This nut presses a rubber ring round the stem of a house water valve, and a plumber tightens it if the stem weeps. Heights are from the top end of the bonnet it screws on.

- Bonnet: M14 × 1 male thread from -9 to -2.5, and a plain 12.7 mm nose above it. A 16.3 mm shoulder lies at -10.5.
- Rubber ring: 12.2 mm across, standing 2.5 mm above the bonnet when free. The nut must hold it down to 2 mm and close it in on all sides, and still have at least 1 mm of travel left.
- Stem: 8.9 mm, turning and sliding through the nut.
- Handwheel: its underside comes down to height 6.
- The ring keeps water away from the nut. The outside is damp at times.
- Turned with an open spanner.
- We need 100,000 a year at low cost.

Since the water never reaches this nut, it does not need lead-free metal. Free-cutting C360 brass in hexagon bar, 17 mm across flats, brings the spanner faces with it and turns quickly.

The M14 × 1 thread is 8 mm deep. Above it, a plain 13 mm bore runs to the roof, 10 mm from the mouth. With the nut set, the bonnet's nose just reaches this bore, with 0.15 mm a side, so the rubber is shut in and kept out of the thread.

Set with the roof at height 2, the nut has its mouth at -8. That leaves 2 mm of travel for tightening later, until the roof meets the nose.

The roof is 1.5 mm thick, with a 9.2 mm hole that clears the stem by 0.15 mm a side. The hexagon is 9 mm high, and a round crown takes the nut to 11.5 mm. Its top is at height 3.5, 2.5 mm below the wheel.

The part in CadQuery (millimetres):

```python
"""Packing nut. Its mouth lies on z = 0, which is height -8 when the nut is set."""

from math import cos, radians, tan
import cadquery as cq

GLAND_THREAD = 14
NUT_AF = 17
NUT_HEX_H = 9
NUT_H = 11.5
NUT_CROWN_D = 16.5
NUT_ROOF, NUT_BORE, NUT_THREAD_LEN, NUT_HOLE = 1.5, 13, 8, 9.2
EDGE = 0.3
CORNER_CHAMFER = 30


def slope(angle):
    return tan(radians(angle))


def turned(*points):
    """A solid of revolution about z, from an outline of (radius, height) points."""
    return cq.Workplane("XZ").polyline(points).close().revolve(360, (0, 0), (0, 1))


def hexagon_nut(af, height, face_d):
    """A hexagon with its corners chamfered at both ends."""
    middle_r = face_d / 2 + height / 2 / slope(CORNER_CHAMFER)
    return (
        cq.Workplane("XY")
        .polygon(6, af / cos(radians(30)))
        .extrude(height)
        .intersect(turned((0, 0), (face_d / 2, 0), (middle_r, height / 2), (face_d / 2, height), (0, height)))
    )


nut = (
    hexagon_nut(NUT_AF, NUT_HEX_H, NUT_CROWN_D)
    .union(cq.Workplane("XY").circle(NUT_CROWN_D / 2).extrude(NUT_H))
    .faces(">Z")
    .edges()
    .chamfer(EDGE)
    .cut(cq.Workplane("XY").circle(GLAND_THREAD / 2).extrude(NUT_THREAD_LEN))
    .cut(cq.Workplane("XY").circle(NUT_BORE / 2).extrude(NUT_H - NUT_ROOF))
    .cut(cq.Workplane("XY").circle(NUT_HOLE / 2).extrude(NUT_H))
)

result = nut
```
